This piece turns a robot arm through a right angle, from the elbow joint (axis Z) into the forearm (axis X). Measure from where the axes cross.

Both neighbours have toothed flanges, closed by V-clamps with 20° flanks. Each clamp needs your half of an 11 mm wide groove.

| | Joint | Forearm |
|---|---|---|
| Middle of seam | z = 62 | x = 65.5 |
| Teeth, radii | 39.5 to 46 | 30 to 36.5 |
| Pitches | 36 | 28 |
| Neck radius | 42.8 | 33.3 |
| Neighbour's barrel | 116 across | 96.6 across |
| Wide tooth / gap, toward +Y / −Y | 42.5° from +X | 54.6° from −Z |

Tooth flanks are at 30°, tips stand 0.7 mm past the middle, and rims are 2 mm thick behind it. The wide gap is 8 mm wide and reaches 1.3 mm behind the middle. Inside its teeth, the joint has 16 screw heads that reach out to radius 39 and down to z = 62, and a hub 43 mm across that reaches, with its cable sleeve, down to z = 54.5.

The peak load is 150 N·m. Four wires pass through. Splashes and dust reach the outside. We need 4,000 a year.

The piece is a hollow bend with a precise flange at each end. Milling it from solid would waste most of the block, and 4,000 a year pay for a die. I cast it in A356 round a sand core, have it heat treated to T6, and turn and tooth both flanges afterwards, with 1 mm left on for that.

Round sections lead smoothly from the wider barrel to the narrower one, with a 3.5 mm wall. Behind each flange the wall thickens to 7 mm, because the load has to step inward there from the skin to the neck. The openings, 68 and 52 mm across, let the core sand out and the wires through.

The smaller neck is the weaker: between radii 26 and 33.3 mm, 150 N·m gives about 8 MPa of plain bending. The groove's corner sees far more, because the load also bends the end wall as it steps inward: 54 MPa with an 8 mm end wall, even with a 1 mm fillet. Mine is 7 mm, and bending stress goes with the inverse square of the thickness, so expect about 54 × (8/7)² = 71 MPa. A356 in the T6 state yields at about 165 MPa, 2.3 times that. The outside is powder coated, with the seams masked so that coating does not alter their fit.

The model, in build123d:

```python
"""Elbow."""

import functools
import math
from types import SimpleNamespace as Sizes
from build123d import *

ELBOW_OFFSET = 131
SEAM_WIDTH = 11
FLANK, CLAMP_FLANK = 30, 20  # the clamp's flanks are greased, so that it lets go
TOOTH_TIP = 0.7  # above the seam's middle
RIM_HALF = 2  # thickness of a flange at its rim
KEY_TOOTH, KEY_WIDTH, KEY_DEPTH = 4, 8, 1.3  # the wide tooth and its gap, which let a seam mate one way only
SEAM_BORED = 1.6  # depth of the recess inside a cast flange's teeth, from the seam's middle
SEAM_WALL, SEAM_FILLET = 8, 1  # end wall of a cast flange (this piece's core leaves 1 less) and fillet of its groove: at 150 N m 54 MPa in the fillet with the full wall, about 71 in this piece
WIDE = Sizes(radius=57.8, clamp=56.5, screw=51, rim=46, neck=42.8, bore=39.5, cored=34, teeth=36)  # radii
MEDIUM = Sizes(radius=48.3, clamp=47, screw=41.5, rim=36.5, neck=33.3, bore=30, cored=26, teeth=28)  # radii
LIP_BACK = 0.6
LARGE = Sizes(
    name="Large", radius=58, end=-63.5, port=63.5, rim=34, slope=23,
    cap_top=62.5, cap_tilt=6, cap_edge=10, cap_dome=3, cap_screw_r=52, cap_screws=((45, 56, 16), (-45, 56, 16), (135, 45, 35), (-135, 45, 35)),  # angle, seat, length
    wall=3.5, floor=-21, floor_t=8, post_r=48.5, posts=(75, 165, -165, -75), lead_turn=20, way=6,  # housing
    gear_r=55, bolt_r=51, bolts=12, screw=4, bolt_length=35, brim=-29, brim_t=3, cup_r=31.5, race_r=42, roller=3.5,  # strain wave gear, size 25
    spline=-60, spline_top=-48, spline_r=42.5, spline_bolt_r=35.5, spline_bolts=16, spline_bolt_length=25, web=5,  # its output
    bearing="6805", seat_r=12.5, bearing_r=18.5, bearing_w=7, collar_r=14.4, tube_r=8.5, tube_seat=7.5, liner=0.5,  # hollow shaft
    stator_r=38, stack=-15, stack_top=6, winding=5, slots=18, rotor_r=23.5, hub_r=19,  # motor
    star=13.5, star_t=2, star_r=40.5, star_teeth=4, star_seat_r=17.5, friction_t=1, clip_groove_r=16.5, clip_t=1.5, pin_r=43, pin_turn=180,  # brake
    output_pole=1.5, motor_pairs=56, board_r=52.5, pad=(42, 16, 35),  # encoders, board and thermal pad
    sockets={"J1": (-26, 6), "J2": (30, -16), "J3": (30, 15), "J4": (-32, -22), "J5": (-27, -7)})  # to shaft, port, motor, brake and wrists
SMALL = Sizes(
    name="Small", radius=38, end=-52, port=40, rim=23.2, slope=22,
    cap_top=53, cap_tilt=3, cap_edge=7, cap_dome=1.5, cap_screw_r=32, cap_screws=((60, 41.5, 20), (-60, 41.5, 20), (180, 37, 35)),
    wall=3, floor=-20, floor_t=6, post_r=31, posts=(90, 157.5, -157.5, -90), lead_turn=28, way=4.5,  # housing
    gear_r=35, bolt_r=32, bolts=8, screw=3, bolt_length=25, brim=-25.5, brim_t=2.5, cup_r=17.8, race_r=26, roller=2.5,  # strain wave gear, size 14
    spline=-46, spline_top=-39, spline_r=25, spline_bolt_r=22, spline_bolts=8, spline_bolt_length=16, web=4,  # its output
    bearing="6803", seat_r=8.5, bearing_r=13, bearing_w=5, collar_r=9.9, tube_r=6, tube_seat=5.5, liner=0.3,  # hollow shaft
    stator_r=25, stack=-15, stack_top=-1, winding=4, slots=12, rotor_r=15, hub_r=11.5,  # motor
    star=7.5, star_t=1.5, star_r=26, star_teeth=4, star_seat_r=12, friction_t=0.8, clip_groove_r=11.45, clip_t=1.2, pin_r=28.5, pin_turn=-128,  # brake
    output_pole=1.28, motor_pairs=48, board_r=34, pad=(20, 6, 24.5),  # encoders, board and thermal pad
    sockets={"J1": (-22.5, 0), "J2": (17, -16), "J3": (20, 10), "J4": (-7, -24), "J5": (13.5, 0.5)})  # to shaft, port, motor, brake and tool
STOCK = 1  # left on cast faces that are machined
PRESS = 0.02
LARGE.preload = Sizes(waves=3, width=3, strip=0.7, room=3.6, press=2.1, newtons=165)  # above the wave generator's thrust of 120 N with 0.55 more room
SMALL.preload = Sizes(waves=3, width=2.3, strip=0.4, room=2.6, press=1.9, newtons=65)  # above its 40 N with 0.7 more
LARGE.drag = Sizes(waves=4, width=5, strip=0.7, room=4, press=1.8, newtons=450)  # between greased bronze washers (friction 0.14) the star wheel slips at 2.5 N m
SMALL.drag = Sizes(waves=4, width=3, strip=0.3, room=2.5, press=2.3, newtons=80)  # and at 0.3 N m
LARGE.steady = Sizes(bought="BEARING 6803", seat_r=8.5, bearing_r=13, bearing_w=5, collar_r=9.9)
SMALL.steady = Sizes(bought="thin ball bearing 6701-ZZ, 12 x 18 x 4", seat_r=6, bearing_r=9, bearing_w=4, collar_r=7)
CABLE_TUBE_WALL = 1
OUTPUT_PAIRS = 32
MOTOR_POLE = 1.2
CODE_RING_T = 2
LARGE.cam_press, SMALL.cam_press, BEARING_PRESS, STEADY_PRESS = PRESS, 0.015, 0.006, 0.004  # on the radius
PLATE_T = 2.5
BOARD_GAP = 3
SENSOR_GAP = 1.5
GUIDE_POST = (2.6, 4.4, 16)
TIE_POST = 5
LARGE.gate, SMALL.gate, GATE_T, GATE_STUB = 4.4, 2.8, 2.3, 0.3  # width and thickness of its gate, and the stub that trimming leaves
PIN_HEAD = 3
PLUNGER_REACH = 12.5
for m in (LARGE, SMALL):
    m.room_r = m.radius - m.wall
    m.lip = m.end + LIP_BACK
    m.sleeve_top = m.stack_top + 1.5
    m.pin_seat = m.star - PIN_HEAD - 1
    m.solenoid = m.pin_seat + PIN_HEAD + PLUNGER_REACH
    m.clip = m.star + m.star_t + m.friction_t
    m.drag_seat = m.star - m.friction_t - m.drag.room
    m.flat_r, m.flats = m.clip_groove_r - 0.2, m.drag_seat + 1.5
    m.plate = m.clip + m.clip_t + 3
    m.board = m.plate + PLATE_T + BOARD_GAP
    m.ring_top = m.board - SENSOR_GAP
    m.front_bearing = m.spline - m.bearing_w
    m.rear_bearing = m.floor - 2 - m.preload.room - m.bearing_w
    m.tube_end = m.front_bearing - 1 - m.tube_seat
    m.tube_top = m.ring_top - 0.5 - m.liner
    m.tube_bore = m.tube_r - CABLE_TUBE_WALL
    m.wire_r = m.tube_bore - m.liner
    m.guide_r = m.wire_r + GUIDE_POST[0] + 0.3
    m.hub_top = m.ring_top - CODE_RING_T - 0.5
    m.steady.z = m.hub_top - 0.5 - m.steady.bearing_w
    m.master_r = OUTPUT_PAIRS * m.output_pole / math.pi
    m.track_r = m.motor_pairs * MOTOR_POLE / math.pi
    m.brim_r = m.bolt_r - m.screw
    m.cam_seat_r = m.collar_r - 0.5
    m.hub_seat_r = m.seat_r - 0.5
    m.drag_r = m.star_seat_r + 0.2 + m.drag.width
    m.tie_r = m.board_r - m.way - TIE_POST / 2
    m.ring_seat = m.clip + m.clip_t + 0.5
SEAM_AT = LARGE.port + SEAM_WIDTH / 2
ELBOW_IN, ELBOW_OUT, ELBOW_WALL = ELBOW_OFFSET - SEAM_AT - SEAM_WIDTH / 2, 60, 3.5
ELBOW_ROWS = (((-57.2, 40), (58.1, 53)), ((-51, 18.5), (58.4, 51.4)), ((-35.5, -5.5), (58.6, 50.3)),
              ((-13, -27), (58.8, 49.6)), ((12.5, -41), (59, 49)), ((38, -47.2), (59.4, 48.5)))  # x, z of each round section's outer and inner point
UP = (Align.CENTER, Align.CENTER, Align.MIN)
PORT = Rot(0, 90, 0)  # turns Z onto X


def tan(angle):
    return math.tan(math.radians(angle))


def lift(z):
    return Pos(0, 0, z)


def spin(angle):
    return Rot(0, 0, angle)


def half_section(points, place=Location(), groove=None):
    """The sketch of an outline (r, z), to be revolved about the Z of its place; the corners at the radius groove are rounded."""
    with BuildSketch(Plane(place * Plane.XZ.location)) as sketch:
        with BuildLine():
            Polyline(*points, close=True)
        make_face()
        if groove:
            fillet(sketch.vertices().filter_by(lambda v: abs(v.X - groove) < 0.01), SEAM_FILLET)
    return sketch.sketch


def seam_outline(s, z=0, way=1):
    """A toothed flange from its bore over the rim to its neck; its middle lies at z, and it faces +Z or (way -1) -Z."""
    root = RIM_HALF + (s.rim - s.neck) * tan(CLAMP_FLANK)
    return [(s.bore, z + way * TOOTH_TIP, 0), (s.rim, z + way * TOOTH_TIP, 0), (s.rim, z - way * RIM_HALF), (s.neck, z - way * root)]


def seam_stock(s):
    """The same flange as cast."""
    back = -SEAM_WIDTH / 2
    return [(0, back - 1), (s.rim + STOCK, back - 1), (s.rim + STOCK, TOOTH_TIP + STOCK), (0, TOOTH_TIP + STOCK)]


def seam_swarf(s):
    """What the lathe takes off a cast flange."""
    back, out = -SEAM_WIDTH / 2, s.rim + 3
    return [(0, -SEAM_BORED), (s.bore, -SEAM_BORED), *[p[:2] for p in seam_outline(s)], (s.neck, back), (out, back), (out, 3), (0, 3)]


def tooth_angles(s):
    """The gaps between the teeth, and the wide gap."""
    pitch = 360 / s.teeth
    return [(k + 0.25) * pitch for k in range(s.teeth) if k != KEY_TOOTH], -(KEY_TOOTH + 0.25) * pitch


def tooth_root(s, r):
    """The roots rise toward the axis, so that the flanks of two like flanges bear along their whole length."""
    return -r * math.sin(math.pi / 2 / s.teeth) * tan(FLANK)


@functools.cache
def tooth_gaps(rim):
    s = WIDE if rim == WIDE.rim else MEDIUM
    angles, key = tooth_angles(s)
    top = TOOTH_TIP + 0.1
    with BuildPart() as gap:
        for r in (s.bore - 1, s.rim + 1):
            half = (top - tooth_root(s, r)) / tan(FLANK)
            with BuildSketch(Plane.YZ.offset(r)):
                Polygon((0, tooth_root(s, r)), (half, top), (-half, top), align=None)
        loft(ruled=True)
    with BuildPart() as gaps:
        with Locations(*map(spin, angles)):
            add(gap.part)
        with Locations(spin(key) * Pos((s.bore + s.rim) / 2, 0, -KEY_DEPTH)):
            Box(s.rim - s.bore + 3, KEY_WIDTH, 3, align=UP)
    return gaps.part


def elbow_bend(wall=0):
    """Round sections that turn from the elbow's axis into the forearm; with wall, the room inside."""
    rows = [((-WIDE.radius, ELBOW_IN), (WIDE.radius, ELBOW_IN)), *ELBOW_ROWS, ((ELBOW_OUT, -MEDIUM.radius), (ELBOW_OUT, MEDIUM.radius))]
    with BuildPart() as bend:
        for outer, inner in rows:
            a, b = Vector(outer[0], 0, outer[1]), Vector(inner[0], 0, inner[1])
            with BuildSketch(Plane((a + b) / 2, x_dir=b - a, z_dir=(b - a).cross(Vector(0, 1, 0)))):
                Circle((b - a).length / 2 - wall)
        loft()
    return bend.part


ELBOW_SEAMS = ((WIDE, lift(ELBOW_IN + SEAM_WIDTH / 2), Axis.Z), (MEDIUM, PORT * lift(ELBOW_OUT + SEAM_WIDTH / 2), Axis.X))


def elbow_skin():
    with BuildPart() as skin:
        add(elbow_bend())
        for s, place, axis in ELBOW_SEAMS:
            revolve(half_section(seam_stock(s), place), axis)
    return skin.part


def elbow_core():
    with BuildPart() as core:
        add(elbow_bend(ELBOW_WALL))
        split(bisect_by=Plane.XY.offset(ELBOW_IN - SEAM_WALL + 1), keep=Keep.BOTTOM)
        split(bisect_by=Plane.YZ.offset(ELBOW_OUT - SEAM_WALL + 1), keep=Keep.BOTTOM)
        for s, place, axis in ELBOW_SEAMS:
            revolve(half_section([(0, -16), (s.cored + 6, -16), (s.cored, -10), (s.cored, 20), (0, 20)], place), axis)
    return core.part


with BuildPart() as piece:
    add(elbow_skin())
    add(elbow_core(), mode=Mode.SUBTRACT)
    for s, place, axis in ELBOW_SEAMS:
        revolve(half_section(seam_swarf(s), place, s.neck), axis, mode=Mode.SUBTRACT)
        with Locations(place):
            add(tooth_gaps(s.rim), mode=Mode.SUBTRACT)

result = piece.part
```
